- Carries a suction cup at arm's length from a robot's gripper, and leads the vacuum to it.
- Datum: the underside of the bush that holds it. The bush has a Ø5.1 bore, 12 mm long.
- Hose elbow: M5 female, seated 19.5 mm above the datum.
- Suction cup: M5 female, seated 126.5 mm below the datum. Its lip lies 26 mm further down.
- Lifts packs of 0.5 kg, also with the stem level and moving: take 10 N sideways at the lip.
- Vacuum 0.8 bar; the passage must be at least 2 mm wide.
- Close to food, steam and detergent.
- Make 400 a year.

Vacuum and bending can share one piece: a drawn 304 tube, Ø5 with a 1.2 mm wall, cut to 146 mm. It can be soldered into the bush and needs no coating near food. The 2.6 mm bore passes the air.

Bending is worst at the bush. The section modulus is π (5⁴ − 2.6⁴) / 160 = 11.4 mm³, so 10 N at 152 mm gives 134 MPa, against about 215 MPa at yield. A thinner wall would eat into that.

The M5 threads are short and stay at the two ends, where the lever is small. The tube keeps its full wall where it leaves the bush.

It still yields at about 16 N, so a hard knock bends it. I accept that for a cheap, straight part that is quickly replaced.

CAD program (build123d, mm):

```python
"""Suction stem. A tube with a short M5 on both ends, hanging from z = 0; it keeps its full wall where it leaves its bush.
The hose elbow's end is at z = 0, and the brief's datum, the underside of the bush, at z = -19.5."""

from build123d import *

STEM_D = 5
STEM_WALL = 1.2
STEM_L = 146


def half_section(*corners, plane=Plane.XZ):
    """Half section of a round piece from corners (diameter, z) or (diameter, z, chamfer)."""
    spots, points = [Vector(c[0] / 2, c[1]) for c in corners], []
    for k, (corner, here) in enumerate(zip(corners, spots)):
        neighbours = (spots[k - 1], spots[(k + 1) % len(spots)])
        points += [here + (p - here).normalized() * corner[2] for p in neighbours] if len(corner) > 2 else [here]
    with BuildSketch(plane) as section:
        with BuildLine():
            Polyline(*points, close=True)
        make_face()
    return section.sketch


def ring_section(bore, outside, z0, z1):
    return half_section((bore, z0), (outside, z0), (outside, z1), (bore, z1))


bore = STEM_D - 2 * STEM_WALL
outside = STEM_D
z0 = -STEM_L
z1 = 0

with BuildPart() as part:
    revolve(ring_section(bore, outside, z0, z1), Axis.Z)

result = part.part
```
